Six cables rise inside a serving robot's lifting column and must be held in order, clear of the lift's screw. They measure 5, 5, 4, 4, 4 and 3 mm and run side by side at a pitch of 7 mm. Taking the middle of that row as zero, the mast's flat web is 22 mm behind it and has two M3 threads 12 mm to each side, 9 mm up. The lift screw's 30 mm buffer passes with its axis 46 mm to one side. The column's cover is 26 mm away on the other side and 17 mm in front. The cables only carry their own weight, but a technician must be able to change one without unplugging the rest. The same piece is needed at three heights, which makes 75 a year.

Each cable has to go in and out on its own, so every place is a round hole with a mouth to the front. The mouth is 0.8 of the cable's diameter: the jacket gives as it is pushed in, then stays.

At 75 a year, with six holes of three sizes, nylon powder printing in PA12 needs no tool, and the material is tough at the thin lips. Between the two 5 mm holes 2 mm of wall remains.

The shelf is 44 mm wide and 9 mm thick, which holds a cable straight without kinking it. It ends 9 mm short of the buffer and 4 mm short of the cover. A foot 3 mm thick rises from its rear edge against the web, with two 3.4 mm holes for M3 screws, which are driven from the front before the cables go in.

The model, in CadQuery:

```python
"""Cable comb. The column's cables snap into it, clear of the lead screw."""

import cadquery as cq

MAST_Y = 18  # front face
RAIL_SEAT = (17, 1)  # milled into the mast: width, depth
RAIL_Y = MAST_Y + RAIL_SEAT[1]
CARRIAGE = (34, 61, 28)  # HGH15CA: width, length, height
SLIDE_T = 4
SLIDE_Y = RAIL_Y - CARRIAGE[2] - SLIDE_T
RISER_Y = -35  # cables in the column
COMB_PITCH = 7
COMB_CABLES = {"shoulder": 5, "video": 5, "hub": 4, "screen supply": 4, "level actuator": 4, "tilt sensor": 3}  # diameters
CLEAR = {3: 3.4, 4: 4.5, 5: 5.5, 6: 6.6, 8: 9}
SIDES = (1, -1)

LANES = {name: k - (len(COMB_CABLES) - 1) / 2 for k, name in enumerate(COMB_CABLES)}
COMB_SCREWS = [(s * 12, 9) for s in SIDES]  # x, z


def block(x, y, z):
    center = (sum(x) / 2, sum(y) / 2, sum(z) / 2)
    return cq.Workplane("XY", origin=center).box(x[1] - x[0], y[1] - y[0], z[1] - z[0])


def web_bracket(front):
    """A shelf on the moving mast's web, with the foot that is screwed to it."""
    web = SLIDE_Y - RISER_Y
    screws = cq.Workplane("XZ", origin=(0, web, 0)).pushPoints(COMB_SCREWS).circle(CLEAR[3] / 2).extrude(3)
    return (
        block((-22, 22), (-front, web), (-5, 4))
        .union(block((-17, 17), (web - 3, web), (4, 13)))
        .cut(screws)
    )


comb = web_bracket(5)
for name, d in COMB_CABLES.items():
    x = LANES[name] * COMB_PITCH
    comb = comb.cut(cq.Workplane("XY", origin=(x, 0, -5)).circle(d / 2).extrude(9))
    comb = comb.cut(block((x - 0.4 * d, x + 0.4 * d), (-5, 0), (-5, 4)))

result = comb
```
